The wheel that pulls a 750 g floor robot along sits on the end of a steel axle and must never turn on it. The axle's end is 1.6 mm across its knurl and 4.4 mm long from a conical shoulder. A turret wall stands 0.5 mm inboard of that shoulder, and 2.5 mm are free beyond the axle's tip. A soft tyre, 16 mm outside, 4.4 mm wide and with an 11.7 mm bore, is stretched over the wheel, centred 2.2 mm from the shoulder; its inside will be moulded to follow the wheel. The wheel carries 1.7 N at 210 rpm and passes up to 12 mN·m before the tyre slips on the floor. 200,000 are needed a year, for use among dust and hair.

Twelve mN·m at a 0.8 mm radius is 15 N at the bore, so the hub has to grip the knurl. Its bore is 1.51 mm, 0.09 mm under the crests and held to ±0.035. It is blind: a 0.8 mm cap stops on the axle's end, which sets the wheel's position when it is pressed on.

Acetal is stiff enough to keep that grip and moulds accurately. Rim and web are 1.2 and 1.4 mm thick, close enough to cool evenly.

The 12 mm seat stretches the tyre by 2.5%. A ridge 0.5 mm high round its middle keeps the tyre from walking off, and six notches in the ridge take keys in the tyre, so that torque doesn't rest on friction alone. The mould parts through the ridge, and a plain pin forms the bore.

The part in CadQuery (millimetres):

```python
"""Drive wheel. Its axis is z, and the origin lies in the tyre's middle plane: the axle's shoulder is at z = -2.2 and its tip at z = 2.2."""

import math
import cadquery as cq

RIB = 1.2
DRAFT = 1
BITE = 0.09
LEAD_IN = 0.3
WHEEL_W = 4.4
WHEEL_SEAT = 12
RIDGE, KEYS, KEY_W = 0.5, 6, 2  # a notched ridge on the rim keys the tyre
AXLE_TIP_D = 1.6
CAP_T = 0.8


def lean(height, angle=DRAFT):
    """What a drafted wall moves sideways over that height."""
    return abs(height) * math.tan(math.radians(angle))


def spun(points):
    """A section (radius, height) turned about z."""
    return cq.Workplane("XZ").polyline(points).close().revolve(360, (0, 0), (0, 1))


def bore(d, z0, z1, lead=LEAD_IN):
    """A hole with a lead-in at its mouth z0."""
    inward = math.copysign(lead, z1 - z0)
    return spun([(0, z0), (d / 2 + lead, z0), (d / 2, z0 + inward), (d / 2, z1), (0, z1)])


def tyre_keys(seat_d, width):
    return (
        cq.Workplane("XY")
        .polarArray(seat_d / 2 + RIDGE, 180 / KEYS, 360, KEYS)
        .box(2 * RIDGE, width, 2)
    )


seat_d = WHEEL_SEAT
width = WHEEL_W
bore_d = AXLE_TIP_D - BITE
below = WHEEL_W / 2
above = WHEEL_W / 2 + CAP_T
cap = CAP_T

r, w, hub = seat_d / 2, width / 2 - 0.4, bore_d / 2 + RIB + 0.1


def half(end):
    return [
        (hub - lean(end), end),
        (hub, 0.7),
        (r - RIB - 0.1, 0.7),
        (r - RIB, w),
        (r - 0.2, w),
        (r, w - 0.3),
        (r, 0.6),
        (r + RIDGE, 0.45),
    ]


wheel = (
    spun([(0, above), *half(above), *[(x, -z) for x, z in half(below)[::-1]], (0, -below)])
    .cut(bore(bore_d, -below, above - cap))
    .cut(tyre_keys(seat_d + 0.1, KEY_W + 0.1))
)

result = wheel
```
